This plate closes the front end of a pneumatic slide's base and catches the moving carriage, whose end cap is 78 wide from 32 up, as wide as the plate from 72 up, and comes within 8 of its inner face. Positions are (sideways from centre, height above the underside) in mm.

The base's end offers M6 threads at (±42, 7.5) and (0, 21.5), and 5 mm dowels at (±26, 7.5) that stand 7 out. A stop with an M16 x 1 thread screws in at (39.5, 45.5) and pushes outward with 1850 N. A switch target with a 10.5 press shank sits at (39.5, 67).

The user's brackets lie on the outer face, on a vertical 16 mm key, 2 deep, and a 6 H7 pin at (0, 81.5). M8 screws at (±39.5, 81.5) and M6 screws at (±22, 49.5) and (±22, 81.5) come through from inside, with heads at most 2 proud. Other brackets need M6 threads at (±22, 25.5) and (±22, 63.5). A hose bundle 22 thick must pass. 300 a year, dry hall.

Nearly every feature is a hole square to one of two parallel faces, so I mill it from 6061-T6 plate in two set-ups, drill and tap the left edge in a third, and anodise it black. The outline is 104 x 90.

The thickness of 16 comes from the holes. It gives a thread 16 long for the stop, and leaves 9 under the bracket screws' heads, which sink 7 from inside. The middle base screw lies in the keyway, so its head sinks 8.5 from the outer face and keeps 7.5 beneath it.

Strength follows easily. At the lower bracket threads the stop's force has a lever of 20, or 37 N m. If only the half plate on that side carried it, the stress would be about 23 MPa.

The dowel holes are 5.03, so that the plate slides on and off. The plate has no hose opening: the carriage's cap would cover it and come within 8 of the plate, and so crush a bundle 22 thick. The bundle passes the plate's left side instead. There an M6 thread in the edge, 25 up and 12 deep, holds a rubber-lined P-clip 15 wide, with its loop upward. With at least 2 of band and lining under it, the bundle is centred at least 52 + 2 + 11 = 65 from the middle, which clears the carriage by 2; it must be kept that far out wherever the carriage passes. It reaches at least 24 beyond the plate's side. On the right the plug of the carriage's sensor lead would strike it. The stop and switch seats are repeated on the left.

The part in build123d (millimetres):

```python
"""Front plate."""

from build123d import *

WIDTH = 104
HEIGHT = 90
KEYWAY_W, KEYWAY_DEEP = 16, 2  # down the outer face
ROW_X = 39.5  # M8 bracket screws, stop and switch target
MOUNT_THREAD = 8
CENTRING_D = 6  # H7
EDGE = 0.5  # broken edges and lead-ins
CLEARANCE = {4: 4.5, 5: 5.5, 6: 6.6, 8: 9}
COUNTERBORE = {5: 9.5, 6: 11}
SCREW = 6  # M6, to the base and to brackets
HEAD_SINK = 6.5
DOWEL_D = 5
DOWEL_SLIP = DOWEL_D + 0.03
PLATE_T = 16
TOP_ROW_Z = 81.5
GRID_X = 22
BOLT_ZS = (49.5, TOP_ROW_Z)  # M6 clearance, counterbored from inside
GRID_THREAD_ZS = (25.5, 63.5)
INNER_SINK_D, OUTER_SINK_D = 12, 14
INSIDE_SINK = 7
STOP_Z, SWITCH_Z = 45.5, 67
SWITCH_SEAT_D = 10.5
CLIP_Z, CLIP_TAP = 25, 12  # M6 in the left edge, for the hose bundle's clip
PIN_HOLE_D, PIN_HOLE_Z = 3, 11
FOOT_Z, FOOT_SCREW_X, FOOT_DOWEL_X, RIB_SCREW_Z = 7.5, 42, 26, 21.5
FOOT_SCREWS = [(-FOOT_SCREW_X, FOOT_Z), (FOOT_SCREW_X, FOOT_Z), (0, RIB_SCREW_Z)]
FOOT_DOWELS = [(-FOOT_DOWEL_X, FOOT_Z), (FOOT_DOWEL_X, FOOT_Z)]
STOP_THREAD = 16
FROM_TOP = (Align.CENTER, Align.CENTER, Align.MAX)
UP = (0, 0, 1)
DOWN = (0, 0, -1)
LEFT = (-1, 0, 0)
SIDES = (-1, 1)


def pair(x, *heights):
    return [(side * x, z) for z in heights for side in SIDES]


def facing(way, x, y, z):
    """A place whose z points that way; where that is level, its y points up."""
    across = (1, 0, 0) if way in (UP, DOWN) else Vector(UP).cross(Vector(way))
    return Location(Plane((x, y, z), x_dir=across, z_dir=way))


def drilled(d, depth):
    Cylinder(d / 2, depth, align=FROM_TOP, mode=Mode.SUBTRACT)


def countersunk(d, lead=EDGE):
    Cone(d / 2, d / 2 + lead, lead, align=FROM_TOP, mode=Mode.SUBTRACT)


def counterbored(screw, sink, through):
    drilled(CLEARANCE[screw], through)
    drilled(COUNTERBORE[screw], sink)


def plate_blank():
    """The plate without its clip thread. z = 0 is the face against the base, y is up."""
    with BuildPart() as plate:
        with BuildSketch() as outline:
            Rectangle(WIDTH, HEIGHT, align=(Align.CENTER, Align.MIN))
            chamfer(outline.vertices(), EDGE)
        extrude(amount=PLATE_T)
        with Locations((0, HEIGHT / 2, PLATE_T)):
            Box(KEYWAY_W, HEIGHT, KEYWAY_DEEP, align=FROM_TOP, mode=Mode.SUBTRACT)
        with Locations((0, 0, PLATE_T)):
            with Locations(FOOT_SCREWS[:2]):
                counterbored(SCREW, HEAD_SINK, PLATE_T)
            with Locations(FOOT_SCREWS[2]):
                counterbored(SCREW, HEAD_SINK + KEYWAY_DEEP, PLATE_T)
            for d, places in ((DOWEL_SLIP, FOOT_DOWELS), (PIN_HOLE_D, [(0, PIN_HOLE_Z)]), (CENTRING_D, [(0, TOP_ROW_Z)]),
                              (SCREW, pair(GRID_X, *GRID_THREAD_ZS)), (CLEARANCE[SCREW], pair(GRID_X, *BOLT_ZS)),
                              (CLEARANCE[MOUNT_THREAD], pair(ROW_X, TOP_ROW_Z)), (SWITCH_SEAT_D, pair(ROW_X, SWITCH_Z)), (STOP_THREAD, pair(ROW_X, STOP_Z))):
                with Locations(places):
                    drilled(d, PLATE_T)
        for d, places in ((INNER_SINK_D, pair(GRID_X, *BOLT_ZS)), (OUTER_SINK_D, pair(ROW_X, TOP_ROW_Z))):
            with Locations([facing(DOWN, x, y, 0) for x, y in places]):
                drilled(d, INSIDE_SINK)
        for d, places in ((DOWEL_SLIP, FOOT_DOWELS), (SWITCH_SEAT_D, pair(ROW_X, SWITCH_Z))):
            with Locations([facing(DOWN, x, y, 0) for x, y in places]):
                countersunk(d)
    return plate.part


with BuildPart() as plate:
    add(plate_blank())
    with Locations(facing(LEFT, -WIDTH / 2, CLIP_Z, PLATE_T / 2)):
        drilled(SCREW, CLIP_TAP)
        drilled(SCREW - 1, CLIP_TAP + 2)  # core hole, two pitches deeper

result = plate.part
```
